The lower arm of a 165 kg robot links shoulder and elbow, 1,075 mm apart, held from one side. Datum: shoulder axis, z toward the elbow, x ahead, y left from the robot's middle plane.

- Shoulder reducer: face y 220, pilot bore 120 and 6 deep, nine M16 on a 256 circle and six on 184. Beside the arm, parts 432 across reach y 108, then 414 to y 136 and 340 to y 210.
- Elbow reducer: face y 228, pilot bore 100 and 6 deep, fifteen M12 on 184. Beside it, parts of radius 235 reach y 152, 158 to y 163 and 125 to y 221.
- Balancer eye, pulling 18 kN: 45 pin at x −265, z −16, eye up to y 40.
- Both neighbours' buffers need faces to hit.
- A 55 cable sleeve climbs the left side.

Peak torques: shoulder 13.5 kN m, elbow 10 kN m. The load hangs in the middle plane and twists the arm. 500 a year.

Twist asks for a closed section. The arm is a hollow, rounded box, about 288 x 206 at mid-length with 14 mm walls, sand cast in iron. It lies in the mould on a core whose prints are the two reducer cups, so the openings need no cores of their own.

The box bulges toward the middle plane between the joints and steps back beside shoulder and elbow, where the neighbours turn. Both reducer faces are cut in one set-up to keep the axes parallel. The spigots within them have their ends faced in the same set-up, to 4 mm high, 2 mm short of the pilot bores' floors. Left as cast at 5 mm they would have 1 mm of room, and a sand casting can stray by more and keep a reducer off its face. The ends are cast with 3 mm to come off, like the faces. The screws go in from the outer face, through 24 mm of iron at the shoulder and 18 at the elbow.

A lug behind the hub holds the balancer's pin in a bore 63 deep, and its face at y 41 leaves the eye 1 mm. Its root is the most stressed place, at an estimated 70 MPa, to be tested in fatigue. That is from the balancer's pull alone. When the shoulder presses on the rear buffer at peak torque, 13.5 kN m over 263 mm put another 51 kN on the lug. They act at y 104, 42 mm from the web's near side at y 146, and bend the lug there with 51 x 0.042 = 2.1 kN m. The balancer's 18 kN act at y 20 and give 18 x 0.126 = 2.3 kN m. So the buffer about doubles the stress, to some 140 MPa, and a hit at speed adds more. Grey iron this thick breaks near 200 MPa, so the arm must be poured in ductile iron, EN-GJS-400-15, which yields at about 240. Whether the lug also bears a hit at full speed and load is still to be tested.

Pads on the front and on the lug meet the shoulder's buffers, and a 50 mm rib on the inner face meets the elbow's. Eight tapped pads carry cable clamps and a cover.

The model, in FreeCAD:

```python
"""Lower arm."""

import math
import FreeCAD as App
import Part
from FreeCAD import Vector

PITCH = {3: 0.5, 4: 0.7, 5: 0.8, 6: 1, 8: 1.25, 10: 1.5, 12: 1.75, 16: 2, 20: 2.5, 24: 3}
TAP_DRILL = {3: 2.5, 4: 3.3, 5: 4.2, 6: 5, 8: 6.8, 10: 8.5, 12: 10.2, 16: 14, 20: 17.5, 24: 21}
CLEARANCE = {3: 3.4, 4: 4.5, 5: 5.5, 6: 6.6, 8: 9, 10: 11, 12: 13.5, 16: 17.5, 20: 22}
HEAD = {3: (5.5, 2.5), 4: (7, 3), 5: (8.5, 4), 6: (10, 5), 8: (13, 6), 10: (16, 8), 12: (18, 10), 16: (24, 14), 20: (30, 17)}  # ISO 4762: head, key
CENTRE = [(0, 0)]


def beside(plane, spot):
    return plane * App.Placement(Vector(*spot, 0), App.Rotation())


def polar(radius, angle):
    return radius * math.cos(math.radians(angle)), radius * math.sin(math.radians(angle))


def groups(d, first, offsets):
    """Three like groups of screws, which stand between a reducer's cranks."""
    return [polar(d / 2, first + 120 * k + offset) for k in range(3) for offset in offsets]


def grid(xs, ys):
    return [(x, y) for x in xs for y in ys]


# Holes: plane, spots, z, way, steps (diameter, depth), drill
def tapped(plane, spots, z, way, m, thread, through=False):
    steps = [(m, thread)]
    if not through:
        steps.append((TAP_DRILL[m], thread + 3 * PITCH[m]))
    return plane, spots, z, way, steps, TAP_DRILL[m]


def clear(plane, spots, z, way, m, depth, sunk):
    sink = HEAD[m][0] + (1 if m < 10 else 2)
    return plane, spots, z, way, [(sink, sunk), (CLEARANCE[m], depth)], CLEARANCE[m]


def radial(plane, z, angle):
    """A plane on the axis that looks outward at this angle."""
    return plane * App.Placement(Vector(0, 0, z), App.Rotation(Vector(0, 0, 1), Vector(*polar(1, angle), 0)))


def zero_hole(plane, z, angle, radius):
    """With an axis at zero, a gauge's two pins enter such a hole in each of its links."""
    return radial(plane, z, angle), CENTRE, radius, -1, [(6, 9)], 6


J2_X, J2_Z = 312, 670
ARM_L = 1075
J2_LIMITS = (-60, 75)
OVERRUN = 1  # degrees from a limit to its buffer
UP = App.Placement()
LEFT = App.Placement(Vector(0, 0, 0), App.Rotation(Vector(1, 0, 0), -90))
RIGHT = App.Placement(Vector(0, 0, 0), App.Rotation(Vector(1, 0, 0), 90))
STOCK = 3  # on the castings' machined faces
DRAFT = 2
PLAY = 0.04  # of bushes, and of pilots in their H7 bores
J2_CARRIER_SPOTS = groups(256, -55, (-16, 0, 16)) + groups(184, -55, (-10, 10))
J3_CARRIER_SPOTS = groups(184, -25, (-28, -14, 0, 14, 28))
HUB_GREASE_SPOTS = [(0, 0)]
ARM_AT_STOP = App.Placement(Vector(J2_X, 0, J2_Z), App.Rotation(Vector(0, 1, 0), J2_LIMITS[0] - OVERRUN))
BELLY_PAD = (182, 102, 215)  # on the lower arm
J3_ON_ARM = App.Placement(Vector(0, 0, ARM_L), LEFT.Rotation)
ARM_PARTING, ARM_WALL = 200, 14
ARM_ROWS = [(z, back, front, inner, outer, 5, ARM_PARTING) for z, back, front, inner, outer in (
    (20, -186, 186, 150, 248), (130, -180, 190, 100, 268), (240, -160, 170, 40, 268), (340, -154, 156, 30, 266), (540, -150, 138, 58, 264),
    (700, -142, 134, 98, 264), (840, -138, 136, 102, 264), (940, -140, 144, 150, 260), (1050, -144, 146, 176, 246))]
SHOULDER_HUB = [(0, 256), (322, 256, 6), (340, 266, 6), (403, 266, 24), (406, ARM_PARTING), (403.5, 140, 5), (0, 140)]
ELBOW_HUB = [(0, 256), (316, 256, 26), (320, ARM_PARTING), (317, 166, 5), (0, 166)]
SHOULDER_CUP, ELBOW_CUP = (352, 220), (262, 228)  # diameter and floor
CRANK = (-265, -16)  # the balancer's pin, in X and Z
CRANK_AXIS = App.Placement(Vector(CRANK[0], 0, CRANK[1]), LEFT.Rotation)
LUG_Y, LUG_CORE, LUG_SEAT_Y = 41, 32, 190
LUG_WEB, LUG_WEB_Y = [(-265, -54), (-160, -26), (-160, 110), (-265, 22)], (146, 218)
LUG_PAD = [(212, 388, 8), (252, 374, 5), (252, 452, 5), (212, 456, 5)]  # in the turret's X and Z as it meets the rear buffer
STOP_PAD_Y = (66, 212)
DOG_W, DOG_R, DOG_Y = 50, 196, 104  # the rib on the arm's inner face that meets J3's buffers
ARM_RIB = [(172, 56, 5), (190, 60, 5), (104, 378, 5), (88, 374, 5)]
ARM_BOSSES, HUB_RIM_SPOTS = [(-146, 430), (-138, 685)], [(184, -6)]  # tapped for equipment
PAD_Y, PAD_X = 269, (-54, 66)
ARM_CLAMP_Z, ARM_COVER_Z, ARM_COVER_PITCH = (292, 872), 525, 190
ARM_PAD_SPOTS = grid(PAD_X, (*ARM_CLAMP_Z, ARM_COVER_Z - ARM_COVER_PITCH / 2, ARM_COVER_Z + ARM_COVER_PITCH / 2))
# Bores and faced rings: plane, top, floor, diameter, lead, spigot
ARM_SEATS = [(LEFT, 215, 220, 312, 0, 120 - PLAY), (J3_ON_ARM, 223, 228, 226, 0, 100 - PLAY),
             (LEFT, 212, 216, 130, 0, 0), (J3_ON_ARM, 220, 224, 110, 0, 0),  # the spigots' ends, faced to 4 high
             (CRANK_AXIS, LUG_Y - STOCK, LUG_Y, 90, 0, 0), (CRANK_AXIS, LUG_Y, 104, 45, 1, 0), (CRANK_AXIS, 224, LUG_SEAT_Y, 54, 0, 0)]
ARM_HOLES = [clear(LEFT, J2_CARRIER_SPOTS, 256, -1, 16, 39, 12), clear(J3_ON_ARM, J3_CARRIER_SPOTS, 256, -1, 12, 31, 10),
             tapped(RIGHT, ARM_PAD_SPOTS, -PAD_Y, 1, 6, 10), tapped(RIGHT, HUB_RIM_SPOTS + ARM_BOSSES, -266, 1, 10, 15),
             *(tapped(axis, HUB_GREASE_SPOTS, 256, -1, 10, depth, True) for axis, depth in ((LEFT, 40), (J3_ON_ARM, 32)))]
ZERO_HOLES = [zero_hole(LEFT, 160, 22.5, 203), zero_hole(J3_ON_ARM, 185, 210, 160)]


def outline(points, z=0, inset=0):
    """A polygon; a third number at a corner rounds it. Only a convex one can be inset."""
    turn = sum(a[0] * b[1] - b[0] * a[1] for a, b in zip(points, [*points[1:], points[0]]))
    points = points if turn > 0 else points[::-1]
    corners = [Vector(p[0], p[1], z) for p in points]
    bends = []
    for i, corner in enumerate(corners):
        back = (corners[i - 1] - corner).normalize()
        ahead = (corners[(i + 1) % len(corners)] - corner).normalize()
        inward = (back + ahead).normalize()
        half = back.getAngle(ahead) / 2
        radius = max(points[i][2] - inset, 0) if len(points[i]) > 2 else 0
        corner = corner + inward * (inset / math.sin(half))
        reach = radius / math.tan(half)
        middle = corner + inward * (radius / math.sin(half) - radius)
        bends.append((corner + back * reach, middle, corner + ahead * reach, radius))
    edges = []
    for i, (start, middle, end, radius) in enumerate(bends):
        edges.append(Part.LineSegment(bends[i - 1][2], start).toShape())
        if radius:
            edges.append(Part.Arc(start, middle, end).toShape())
    return Part.Wire(edges)


def oblong(x0, x1, y0, y1, radius):
    return [(x0, y0, radius), (x1, y0, radius), (x1, y1, radius), (x0, y1, radius)]


def spun(profile, plane):
    """A solid of revolution about the plane's normal, from corners (diameter, z)."""
    face = Part.Face(outline([(d / 2, *rest) for d, *rest in profile]))
    solid = face.revolve(Vector(0, 0, 0), Vector(0, 1, 0), 360)
    upright = App.Placement(Vector(0, 0, 0), App.Rotation(Vector(1, 0, 0), 90))
    return solid.transformed((plane * upright).toMatrix())


def prism(points, plane, z0, z1, edge=0, draft=0):
    """An outline drawn from z0 to z1; edge rounds it at z1."""
    if draft:
        inset = abs(z1 - z0) * math.tan(math.radians(draft))
        solid = Part.makeLoft([outline(points, z0), outline(points, z1, inset)], True, True)
    else:
        solid = Part.Face(outline(points, z0)).extrude(Vector(0, 0, z1 - z0))
    if edge:
        solid = solid.makeFillet(edge, [e for e in solid.Edges if abs(e.CenterOfMass.z - z1) < 0.001])
    return solid.transformed(plane.toMatrix())


def drilled(patterns):
    solids = []
    for plane, spots, z, way, steps, drill in patterns:
        point = drill / 2 / math.tan(math.radians(59))
        profile, start = [(0, z)], 0
        for d, depth in steps:
            profile += [(d, z + way * start), (d, z + way * depth)]
            start = depth
        profile.append((0, z + way * (start + point)))
        solids += [spun(profile, beside(plane, spot)) for spot in spots]
    return solids


def bored(seats):
    solids = []
    for plane, top, floor, d, lead, spigot in seats:
        mouth = [(d + 2 * lead, top), (d, top + math.copysign(lead, floor - top))] if lead else [(d, top)]
        solids.append(spun([(spigot, top), *mouth, (d, floor), (spigot, floor)], plane))
    return solids


def spline(points, first, last):
    """A cubic spline through points at parameters 0, 1, 2..., with these derivatives at its ends."""
    n = len(points) - 1
    slopes = [first, *((points[i + 1] - points[i - 1]) * 0.5 for i in range(1, n)), last]
    for _ in range(40):  # settles on an even curvature at each point
        for i in range(1, n):
            slopes[i] = ((points[i + 1] - points[i - 1]) * 3 - slopes[i - 1] - slopes[i + 1]) * 0.25
    poles = [points[0], points[0] + first * (1 / 3)]
    for i in range(1, n):
        poles.append(points[i] * 2 - points[i + 1] + (slopes[i] * 2 + slopes[i + 1]) * (1 / 3))
    poles += [points[n] - last * (1 / 3), points[n]]
    curve = Part.BSplineCurve()
    curve.buildFromPolesMultsKnots(poles, [4] + [1] * (n - 1) + [4], [float(k) for k in range(n + 1)], False, 3)
    return curve.toShape()


def section(x, y0, y1, z0, z1, n, mid):
    """A full, rounded outline across the arm at height x: y0 to y1 along X, z0 to z1 along Y. Both halves lean in from mid by the draft."""
    y, half, edges = (y0 + y1) / 2, (y1 - y0) / 2, []
    for high in (z1 - mid, z0 - mid):
        lean = math.tan(math.radians(DRAFT)) * abs(high)
        turns = [k * math.pi / 400 for k in range(401)]
        rise = [abs(math.sin(t)) ** (2 / n) if 0 < k < 400 else 0 for k, t in enumerate(turns)]
        fine = [Vector(y + (half - lean * r) * math.copysign(abs(math.cos(t)) ** (2 / n), math.cos(t)), mid + high * r, x) for t, r in zip(turns, rise)]
        run = [0]
        for a, b in zip(fine, fine[1:]):
            run.append(run[-1] + (b - a).Length)
        points = [fine[0]]
        for k in range(1, 12):
            s = run[-1] * k / 12
            i = max(j for j, length in enumerate(run) if length <= s)
            points.append(fine[i] + (fine[i + 1] - fine[i]) * ((s - run[i]) / (run[i + 1] - run[i])))
        points.append(fine[-1])
        first, last = [Vector(-lean, way * high, 0).normalize() * (run[-1] / 12) for way in (1, -1)]
        edges.append(spline(points, first, last))
    return Part.Wire(edges)


def even(rows, count=20):
    """Rows at even steps, on curves that pass through the given ones and never overshoot them."""
    steps = [b[0] - a[0] for a, b in zip(rows, rows[1:])]
    rates = [[(v - u) / h for u, v in zip(a, b)] for a, b, h in zip(rows, rows[1:], steps)]
    slopes = [rates[0], *([2 * p * q / (p + q) if p * q > 0 else 0 for p, q in zip(a, b)] for a, b in zip(rates, rates[1:])), rates[-1]]
    out = []
    for i in range(count):
        s, k = i * sum(steps) / (count - 1), 0
        while k < len(steps) - 1 and s > steps[k]:
            s, k = s - steps[k], k + 1
        t, h = s / steps[k], steps[k]
        out.append([(1 + 2 * t) * (1 - t) ** 2 * a + t * (1 - t) ** 2 * h * p + t * t * (3 - 2 * t) * b + t * t * (t - 1) * h * q
                    for a, b, p, q in zip(rows[k], rows[k + 1], slopes[k], slopes[k + 1])])
    return out


def beam(rows, inset=0):
    rows = [(x, y0 + inset, y1 - inset, z0 + inset, z1 - inset, n, mid) for x, y0, y1, z0, z1, n, mid in rows]
    return Part.makeLoft([section(*row) for row in even(rows)], True, False, False, 8)


def drum_way(wall=0):
    """Where the turret's drum and the elbow housing turn beside the arm."""
    return [spun([(0, 0), (470 + 2 * wall, 0), (446 + 2 * wall, 142 + wall, 10), (0, 142 + wall)], LEFT),
            spun([(0, 80), (560 + 2 * wall, 80), (474 + 2 * wall, 155 + wall, 10), (364 + 2 * wall, 155 + wall), (344 + 2 * wall, 168 + wall, 10), (0, 168 + wall)], J3_ON_ARM)]


def lower_arm_skin():
    skin = beam(ARM_ROWS).cut(drum_way())
    skin = skin.cut([spun([(0, 250), (326, 250), (362, 290), (0, 290)], LEFT), spun([(0, 250), (230, 250), (290, 280), (0, 280)], J3_ON_ARM)])
    solids = [spun(SHOULDER_HUB, LEFT), spun(ELBOW_HUB, J3_ON_ARM)]
    solids.append(spun([(0, LUG_Y - STOCK), (80, LUG_Y - STOCK), (90, ARM_PARTING), (88, 224, 10), (0, 224)], CRANK_AXIS))
    solids += [prism(LUG_WEB, RIGHT, -ARM_PARTING, -y, 6, DRAFT) for y in LUG_WEB_Y]
    solids.append(prism(ARM_RIB, RIGHT, -222, -268, 3, 1.2))
    x, _, z = BELLY_PAD
    for y in STOP_PAD_Y:
        solids.append(prism(LUG_PAD, ARM_AT_STOP.inverse() * RIGHT, -ARM_PARTING, -y, draft=1.2))
        solids.append(prism(oblong(x - 44, x + 2, z - 42, z + 42, 8), RIGHT, -ARM_PARTING, -y, 3, 1.2))
    solids.append(prism(oblong(-DOG_W / 2 - 1, DOG_W / 2 + 1, ARM_L - DOG_R - 90, ARM_L - DOG_R + 29, 5), RIGHT, -172, -DOG_Y, 2, 1.2))
    solids += [spun([(0, -ARM_PARTING + 16), (34, -ARM_PARTING + 16, 6), (36, -ARM_PARTING), (31, -266, 3), (0, -266)], beside(RIGHT, spot)) for spot in ARM_BOSSES]
    solids += [prism(oblong(PAD_X[0] + 26, PAD_X[1] - 26, z - 24, z + 24, 6), RIGHT, -256, -PAD_Y, 1.5, DRAFT) for z in ARM_CLAMP_Z]
    solids += [spun([(0, -255), (34, -255), (28, -PAD_Y, 2), (0, -PAD_Y)], beside(RIGHT, spot)) for spot in ARM_PAD_SPOTS]
    for solid in solids:
        skin = skin.fuse(solid)
    return skin.removeSplitter()


def lower_arm_room():
    along = Vector(0, 1, 0)
    room = beam(ARM_ROWS, ARM_WALL).cut(drum_way(ARM_WALL))
    room = room.cut([Part.makeCylinder(392 / 2, 300, LEFT.Base, along), Part.makeCylinder(300 / 2, 300, J3_ON_ARM.Base, along)])
    solids = []
    for (d, floor), axis, pilot in ((SHOULDER_CUP, LEFT, 126), (ELBOW_CUP, J3_ON_ARM, 106)):
        floor -= STOCK
        solids.append(spun([(0, 100), (d + 8, 100), (d, floor, 8), (pilot + 2, floor), (pilot, floor - 4), (0, floor - 4)], axis))  # the spigot's end has its stock too
    solids.append(prism(oblong(-70, 70, 160, 206, 20), UP, 120, 230))
    solids.append(Part.makeCylinder(LUG_CORE / 2, 254 - (LUG_Y - 33), Vector(CRANK[0], LUG_Y - 33, CRANK[1]), along))
    solids.append(prism(oblong(-55, 55, 184, 214, 14), UP, ARM_L - 180, ARM_L - 90))
    for solid in solids:
        room = room.fuse(solid)
    return room.removeSplitter()


piece = lower_arm_skin().cut(lower_arm_room())
piece = piece.cut(bored(ARM_SEATS))
piece = piece.cut(drilled(ARM_HOLES + ZERO_HOLES))

result = piece.removeSplitter()
Part.show(result)
```
